The lower corners of a pool robot's side covers meet steps and tiled walls. Each needs a soft guard. This one sits at the left-hand corner of a cover seen from outside.

Take the axle's axis as centre and the cover's rim as depth zero, outward positive:

- the cover's corner is round, 32 mm in radius, and its face stands at 17; toward the middle of the robot the cover runs on, its upper edge rising in an arch;
- a well on the axis, 13 mm across for its first 7 mm, leads to a screw head 9.5 mm down and should be closed;
- the floor is 45 mm below the axis, and a roller reaches 45 mm beyond it.

The flooded machine weighs 36 kg and moves at 0.3 m/s. The guard must push on and pull off by hand, for access to the screw. Chlorine and sun. 4,000 a year.

A knock carries ½ × 36 × 0.3² = 1.6 J. If the guard gives 3.5 mm, the mean force is about 460 N, so the face wants some depth of soft material. I put 7 mm over the cover's face and 3 mm round its corner, injection moulded in TPE, which also stretches on without tools.

The outside is 35 mm in radius round the axle, which keeps it 10 mm off the floor and behind the roller. Toward the middle it rises along the cover's arch and ends in a belly about 52 mm from the axis, which spreads the push over more of the cover.

A hollow plug on the inside fills the screw well and holds the guard. It is 13.08 mm across, with eight small ribs that are squeezed by 0.5 mm. The pocket leans 2.3° more than the cover, so it finds its place as it is pushed on. A ring-shaped groove marks the face over the plug.

CAD program (FreeCAD, mm):

```python
"""Mirrored bumper."""

import math
import FreeCAD as App
import Part
from FreeCAD import Vector

WIDTH = 810
DRAFT = 0.6
AXLE_Y = 153
AXLE_Z = 45
SIDE_X = 381
SIDE_END_R, BULGE_Z, BULGE_R, BULGE_X = 32, 128, 175, 398
BUMPER_R, BUTTON_D, RING_D, WELL_D, PLUG_L = 35, 27, 43, 13, 7
BUMPER_FLARE = 2.3  # its pocket leans so much more than the side plate, which leads it on


def tan(degrees):
    return math.tan(math.radians(degrees))


def polar(r, degrees):
    return r * math.cos(math.radians(degrees)), r * math.sin(math.radians(degrees))


def arc(start, middle, end):
    return Part.Arc(start, middle, end).toShape()


def outline(points):
    """A closed face in XZ through the points; a third number rounds that corner."""
    corners = [Vector(p[0], 0, p[1]) for p in points]
    edges, ends = [], []
    for i, p in enumerate(points):
        corner = corners[i]
        start = end = corner
        if len(p) > 2:
            r = p[2]
            back = (corners[i - 1] - corner).normalize()
            ahead = (corners[(i + 1) % len(corners)] - corner).normalize()
            half = back.getAngle(ahead) / 2
            inward = (back + ahead).normalize()
            start = corner + back * (r / math.tan(half))
            end = corner + ahead * (r / math.tan(half))
            edges.append(arc(start, corner + inward * (r / math.sin(half) - r), end))
        ends.append((start, end))
    for i in range(len(ends)):
        edges.append(Part.makeLine(ends[i - 1][1], ends[i][0]))
    return Part.Face(Part.Wire(Part.sortEdges(edges)[0]))


def peg(d, z0, z1, draft=DRAFT):
    """A round boss or hole on the Z axis, d across at z0 and smaller toward z1."""
    height, base = abs(z1 - z0), Vector(0, 0, min(z0, z1))
    less = height * tan(draft)
    if not less:
        return Part.makeCylinder(d / 2, height, base)
    if z1 > z0:
        return Part.makeCone(d / 2, d / 2 - less, height, base)
    return Part.makeCone(d / 2 - less, d / 2, height, base)


def top_rim(shape):
    return max(shape.Faces, key=lambda f: f.CenterOfMass.z).OuterWire.Edges


def bulge_outline(inset, z):
    """An arch that runs out, tangent, into the two round ends."""
    big, small = BULGE_R - inset, SIDE_END_R - inset
    centre = Vector(0, BULGE_Z - BULGE_R, z)
    axle = Vector(AXLE_Y, AXLE_Z, z)
    reach = axle - centre
    way = Vector(*polar(1, math.degrees(math.atan2(reach.y, reach.x) + math.acos((big - small) / reach.Length))), 0)
    top, end = centre + way * big, axle + way * small
    left_top, left_end = Vector(-top.x, top.y, z), Vector(-end.x, end.y, z)
    low, left_low = Vector(AXLE_Y, AXLE_Z - small, z), Vector(-AXLE_Y, AXLE_Z - small, z)
    return Part.Wire([
        Part.makeLine(top, end),
        arc(end, Vector(AXLE_Y + small, AXLE_Z, z), low),
        Part.makeLine(low, left_low),
        arc(left_low, Vector(-AXLE_Y - small, AXLE_Z, z), left_end),
        Part.makeLine(left_end, left_top),
        arc(left_top, Vector(0, BULGE_Z - inset, z), top),
    ])


def bulge_body(wall=0, flare=0):
    """The side plate's lower part, or with wall the room inside it. Its flank leans by flare degrees more."""
    deep, more = BULGE_X - SIDE_X - wall, tan(flare)
    bulge = Part.makeLoft([bulge_outline(wall - 0.3 - 20 * more, -10), bulge_outline(wall + deep * 0.03 + 7 * more, deep)], True, True)
    return bulge.makeFillet(7 - wall, top_rim(bulge))


def bumper_outline(inset, z):
    """Round at the nose, rising along the side plate's arch, and bellied toward the middle."""
    r = BUMPER_R - inset
    nose = Vector(*polar(r, 68), z)
    top = Vector(-17 + inset / 2, 44.6 - inset * 2.2, z)
    heel = Vector(-29 + inset / 2, -r, z)
    low = Vector(0, -r, z)
    return Part.Wire([
        arc(low, Vector(r, 0, z), nose),
        Part.makeLine(nose, top),
        arc(top, Vector(-52 + inset, 0, z), heel),
        Part.makeLine(heel, low),
    ])


def make_bumper():
    """About the axle at +X; the other hand is its mirror."""
    top, face = WIDTH / 2 - SIDE_X, BULGE_X - SIDE_X
    bumper = Part.makeLoft([bumper_outline(-0.3, 0), bumper_outline(0.3, top)], True, True)
    bumper = bumper.makeFillet(5.5, top_rim(bumper))
    bumper = bumper.cut(bulge_body(flare=BUMPER_FLARE).translated(Vector(-AXLE_Y, -AXLE_Z, 0)))
    groove = [(BUTTON_D / 2 - 2.5, top + 0.5), (BUTTON_D / 2, top - 0.5), (BUTTON_D / 2 + 1, top - 3.5, 1), (RING_D / 2 - 2, top - 3.5, 2), (RING_D / 2 + 0.5, top + 0.5)]
    bumper = bumper.cut(outline(groove).revolve(Vector(0, 0, 0), Vector(0, 0, 1), 360))
    plug = peg(WELL_D + 0.08, face, face - PLUG_L, 0)  # plug, pressed into the side plate's screw well
    rib = peg(2, face, face - PLUG_L + 2, 1)
    ribs = [rib.translated(Vector(*polar(WELL_D / 2 - 0.5, 45 * i), 0)) for i in range(8)]  # its ribs are squeezed by 0.5
    bumper = bumper.fuse([plug] + ribs).removeSplitter()
    return bumper.cut(peg(WELL_D - 5, face - PLUG_L, face + 2.5))


result = make_bumper().mirror(Vector(0, 0, 0), Vector(1, 0, 0))
Part.show(result)
```
